Design the bottom of a closed, gas-swept stack of 25 silicon wafers that weighs 6 kg in all; 20 are needed a year. From the centre of its underside, it must locate on three shelf cones at (±130, −50) and (0, 140) mm, or on three fork cones at (±55, −70) and (0, 72). All are 5 high, with flanks at 45° that aim at an 18 mm circle on the supporting face.

Gas rises through the shelf cone at (0, 140) at 1.4 L/min. A lip seal, 22 × 30 mm and 3 high in its seat, must close round that cone. A stick-on filter disc of 47 mm, 39 of it open, passes 5.3 cm/s at 250 Pa. On top rests a ring, 340 mm outside and 320 inside, with a 45° groove on a 330 mm circle, 5.2 wide at its mouth and 1.3 deep. Static must drain away, and the piece is washed in pure water.

Static and washing point to conductive polycarbonate. Twenty a year do not pay for a mould, so the base is milled from plate, from both faces.

It is a 340 mm disc, 12 mm thick. A recess 310 wide and 4 deep takes out about 0.36 kg. Six conical sockets have 0.2 mm of play, so the flat underside carries the weight and the cones only centre it. A ridge 1 mm high and 5.1 wide at its foot fits the ring's groove with 0.05 mm on each side.

A groove of 22 to 31 mm diameter, 3 deep, holds the seal round the gas socket. From there a 4 mm hole leads into a plenum 39 wide and 1.5 deep, which feeds the filter's whole open area: 1.95 cm/s, about 92 Pa. The plenum sits at y = 126, because a filter centred over the hole would overrun the recess. The web between socket and plenum is only 1.3 mm, the thinnest place.

The part in build123d (millimetres):

```python
"""Cell base."""

from build123d import *

def ends(stretch):
    return tuple(sorted(stretch)) if isinstance(stretch, tuple) else (-stretch / 2, stretch / 2)


def size(stretch):
    return ends(stretch)[1] - ends(stretch)[0]


def about(centre, width):
    return centre - width / 2, centre + width / 2


SHELF_CONES, FORK_CONES = [(-130, -50), (130, -50), (0, 140)], [(-55, -70), (55, -70), (0, 72)]  # x and y from the centre of the underside
CONE_D = 18
CONE_H = 5
RING_D = 340
RING_BORE = 320
CELL_BASE = 12
RIDGE = (165, 3.1, 1)
NEST_PLAY = 0.05
NEST_RELIEF = 0.3
PURGE_CONE = SHELF_CONES[2]
CELL_INLET = 4
PURGE_GROOVE = (22, 31)
PURGE_GROOVE_H = 3
PLENUM_D = 39
PLENUM_H = 1.5
PLENUM_AT = (0, 126)
CELL_FLOOR = 8
X, Y, Z = Vector(1, 0, 0), Vector(0, 1, 0), Vector(0, 0, 1)
AXES = {"x": X, "y": Y, "z": Z}
SKETCH_PLANES = {"x": Plane.YZ, "y": Plane.XZ, "z": Plane.XY}  # sketches lie in (y, z), (x, z) and (x, y)
ADD, CUT = Mode.ADD, Mode.SUBTRACT
ON_BASE = (Align.CENTER, Align.CENTER, Align.MIN)


def outline(points):
    """A sketch through (u, v) corners; a third number rounds that corner."""
    with BuildSketch() as sketch:
        Polygon(*[p[:2] for p in points], align=None)
        for u, v, radius in (p for p in points if len(p) > 2):
            fillet(sketch.vertices().sort_by_distance((u, v, 0))[0], radius)
    return sketch.sketch


def extruded(sketch, axis, stretch, mode=ADD):
    start = Pos(AXES[axis] * ends(stretch)[0]) * SKETCH_PLANES[axis].location
    add(extrude(sketch.moved(start), size(stretch), dir=AXES[axis], mode=Mode.PRIVATE), mode=mode)


def boss(axis, stretch, d, at=((0, 0),), mode=ADD):
    with BuildSketch() as sketch:
        with Locations(*at):
            Circle(d / 2)
    extruded(sketch.sketch, axis, stretch, mode)


def bore(axis, stretch, d, at=((0, 0),)):
    boss(axis, stretch, d, at, CUT)


def turned(profile, mode=ADD):
    """An (r, z) profile revolved about z."""
    add(revolve(outline(profile).moved(Plane.XZ.location), Axis.Z, mode=Mode.PRIVATE), mode=mode)


def cones(places, z=0, play=0, mode=ADD):
    with Locations(*[(x, y, z) for x, y in places]):
        Cone(CONE_D / 2 + play, CONE_D / 2 - CONE_H, CONE_H + play, align=ON_BASE, mode=mode)


def nest_ridge(z, mode=ADD):
    """The cone that centres each ring on the one below, and makes the labyrinth; or the groove that takes it."""
    foot = about(RIDGE[0], RIDGE[1] + 2 * (RIDGE[2] + NEST_PLAY * (mode == CUT)))
    height = RIDGE[2] + NEST_RELIEF * (mode == CUT)
    turned([(foot[0], z), (foot[1], z), (foot[1] - height, z + height), (foot[0] + height, z + height)], mode)


def cell_sockets():
    cones(SHELF_CONES + FORK_CONES, 0, 0.2, CUT)
    inner, outer = (d / 2 for d in PURGE_GROOVE)
    with Locations(PURGE_CONE):
        turned([(inner, 0), (outer, 0), (outer, PURGE_GROOVE_H), (inner, PURGE_GROOVE_H)], CUT)


with BuildPart() as piece:
    boss("z", (0, CELL_BASE), RING_D)
    bore("z", (CELL_FLOOR, CELL_BASE), RING_BORE - 10)
    nest_ridge(CELL_BASE)
    bore("z", (CELL_FLOOR - PLENUM_H, CELL_FLOOR), PLENUM_D, [PLENUM_AT])
    bore("z", (0, CELL_BASE), CELL_INLET, [PURGE_CONE])
    cell_sockets()

result = piece.part
```
